End stop and cover support of a linear axis. Datum: the drive housing's flat front face (x = 0, carriage on −x), the centreline, and the base's underside.

- Housing face: z 51 to 70, M5 threads at y ±20, z 56.5. A thin belt guard shares these screws.
- Two bumpers seat at x −8, y ±20, z 81.5, each on an M5 stud 7 mm long. If the carriage runs into them, they push with 6,500 N together.
- Top cover: ends at x −8.5; 108 wide, top at z 106, underside at z 103.5. M4 screws from above at x −14, y ±24. Its ribs leave y ±34.5 free.
- The end of the cover should be closed against dirt.
- The carriage's deck passes beneath at z 90. The base's lips stand at y ±60.
- 600 a year.

The bumpers sit 11.5 mm above the top of the housing's face, so a crash bends the plate over that edge: 6,500 × 11.5 = 75 N m. At 117.5 mm wide and 8 mm thick the section modulus is 1,253 mm³, which gives 60 MPa. The two M5 screws, 13.5 mm below the edge, pull with about 2.8 kN each. A thin bent sheet would yield here, so I mill the piece from 6061-T6 flat bar.

A ledge 12 mm long and 10 mm thick carries the cover at its right height. It is 62 mm wide, so it fits between the ribs, and its underside is 3.5 mm above the carriage's deck. The M4 threads go right through it.

The plate rises to z 110, 4 mm over the cover, and closes its end. Its upper corners slope in from z 99. Bumper threads and screw holes go through the plate.

The part in CadQuery (millimetres):

```python
"""Cover bracket. Its front face lies on x = 0."""

import cadquery as cq

SIDES = (-1, 1)
CLEAR = {2: 2.4, 3: 3.4, 4: 4.5, 5: 5.5, 6: 6.6}  # clearance holes
COVER_TOP = 106
COVER_T = 2.5
COVER_UNDER = COVER_TOP - COVER_T
COVER_SCREW_Y = 24
CAP_R = 2
WINDOW_Z1 = 51
END_BLOCK_W = 117.5
BUMPER_THREAD = 5
BUMPER_Y = 20
BUMPER_Z = 81.5
BUMPER_HOLES = [(s * BUMPER_Y, BUMPER_Z) for s in SIDES]
POST_W = 62
BRACKET_T, BRACKET_SHOULDER_Z, BRACKET_TOP, BRACKET_TOP_Y = 8, 99, 110, 51
LEDGE_L = 12
LEDGE_T = 10
BRACKET_SCREWS = [(s * 20, 56.5) for s in SIDES]  # the belt guards have the same pattern


def both_sides(half):
    """An outline that is symmetric about its upright middle."""
    return [*half, *[(-y, z) for y, z in reversed(half)]]


ledge = (
    cq.Workplane("YZ")
    .center(0, COVER_UNDER - LEDGE_T / 2)
    .rect(POST_W, LEDGE_T)
    .extrude(-LEDGE_L)
)

bracket = (
    cq.Workplane("YZ")
    .polyline(both_sides([(END_BLOCK_W / 2, WINDOW_Z1), (END_BLOCK_W / 2, BRACKET_SHOULDER_Z), (BRACKET_TOP_Y, BRACKET_TOP)]))
    .close()
    .extrude(BRACKET_T)
    .edges("|X")
    .fillet(CAP_R)
    .union(ledge)
    .copyWorkplane(cq.Workplane("YZ"))
    .pushPoints(BRACKET_SCREWS)
    .circle(CLEAR[5] / 2)
    .cutBlind(BRACKET_T)
    .copyWorkplane(cq.Workplane("YZ"))
    .pushPoints(BUMPER_HOLES)
    .circle(BUMPER_THREAD / 2)
    .cutBlind(BRACKET_T)
    .copyWorkplane(cq.Workplane("XY", origin=(0, 0, COVER_UNDER)))
    .pushPoints([(-LEDGE_L / 2, s * COVER_SCREW_Y) for s in SIDES])
    .circle(4 / 2)
    .cutBlind(-LEDGE_T)
)

result = bracket
```
